Behind a floor scrubber trails a squeegee bar. The part wanted here joins the bar to its swing pin. All distances are behind the pin's axis and to each side of the centreline.

- The pin is 16 mm across and stands on this part. Its 12 mm spigot, 5.5 mm long, is drawn down by an M6 screw and washer from below.
- The bar's flat top lies directly under the part. Two M6 hand knobs screw into the bar at 110 mm, 58 mm to each side.
- The bar must come off rearward by hand, and also when it snags.
- Swing ends at 20 degrees, where 15 mm polyurethane buffers with M6 studs meet a fixed tail 20 mm wide that ends at 56 mm.
- A centring spring pulls on an M5 post at 112 mm, on the centreline.
- A suction hose stands behind 126 mm.
- When lifted, the bar hangs with 35 N at 140 mm.
- Wet. 300 a year.

The bar lies flat against this part and all the fixings are upright, so a flat plate is enough: laser-cut stainless 304, with tapped holes and a reamed bore for the spigot.

It is 6 mm thick. That is just more than the 5.5 mm spigot, so the screw from below clamps the plate and doesn't bottom on the pin. Across the 12 mm bore about 39 mm of width remains; 35 N at 140 mm gives 21 MPa there.

The knobs sit in 6.6 mm slots that open to the rear edge. Slackened, they let the bar slide straight out; if the bar catches on something, it drags itself free the same way.

The buffers stand 48 mm from the axis, 41.4 degrees off the centreline. With half the tail and half a buffer taken off, that leaves exactly 20 degrees of swing. The plate widens to 152 mm at the knobs and ends at 122 mm, clear of the hose.

CAD program (CadQuery, mm):

```python
"""Squeegee arm. The knobs clamp in open slots: the bar slides out for cleaning, and breaks away if it snags.
X points forward and the pin's axis is at x = -228; the underside, which lies on the bar, is at z = 0."""

import math
import cadquery as cq

SIDES = (1, -1)  # left, right
CLEAR = {3: 3.4, 4: 4.5, 5: 5.5, 6: 6.6, 8: 9}  # clearance holes
PLATE = 6
SWING_X = -228
SWING = 20
SWING_SPIGOT = 12
KNOB_AT = (-338, 58)
TAIL_HALF = 10
BUFFER_D = 15
BUFFER_REACH = 48
SPRING_POST_X = -340


def polar(r, degrees, x=0, y=0):
    return x + r * math.cos(math.radians(degrees)), y + r * math.sin(math.radians(degrees))


def both(*points):
    """Each point on the left and on the right."""
    return [(x, side * y) for x, y in points for side in SIDES]


def whole(half):
    """An outline from its left half."""
    return [*half, *((x, -y) for x, y in reversed(half))]


BUFFER_ANGLE = SWING + math.degrees(math.asin((TAIL_HALF + BUFFER_D / 2) / BUFFER_REACH))
BUFFERS = both(polar(BUFFER_REACH, 180 - BUFFER_ANGLE, SWING_X))

rear, wide = SPRING_POST_X - 10, KNOB_AT[1] + 18
part = (
    cq.Workplane("XY")
    .polyline(whole([(SWING_X + 16, 16), (SWING_X - 30, 44), (KNOB_AT[0] + 40, 44), (KNOB_AT[0] + 14, wide), (rear, wide)]))
    .close()
    .extrude(PLATE)
)
part = part.edges("|Z exc (>X or >Y or <Y)").fillet(20)
part = part.edges("|Z and >X").fillet(12)
part = part.edges("|Z and (>Y or <Y)").fillet(10)

result = (
    part
    .pushPoints([(SWING_X, 0)]).circle(SWING_SPIGOT / 2).cutBlind(PLATE)
    .pushPoints(both((rear, KNOB_AT[1]))).slot2D(2 * (KNOB_AT[0] - rear) + CLEAR[6], CLEAR[6]).cutBlind(PLATE)
    .pushPoints(BUFFERS).circle(6 / 2).cutBlind(PLATE)
    .pushPoints([(SPRING_POST_X, 0)]).circle(5 / 2).cutBlind(PLATE)
)
```
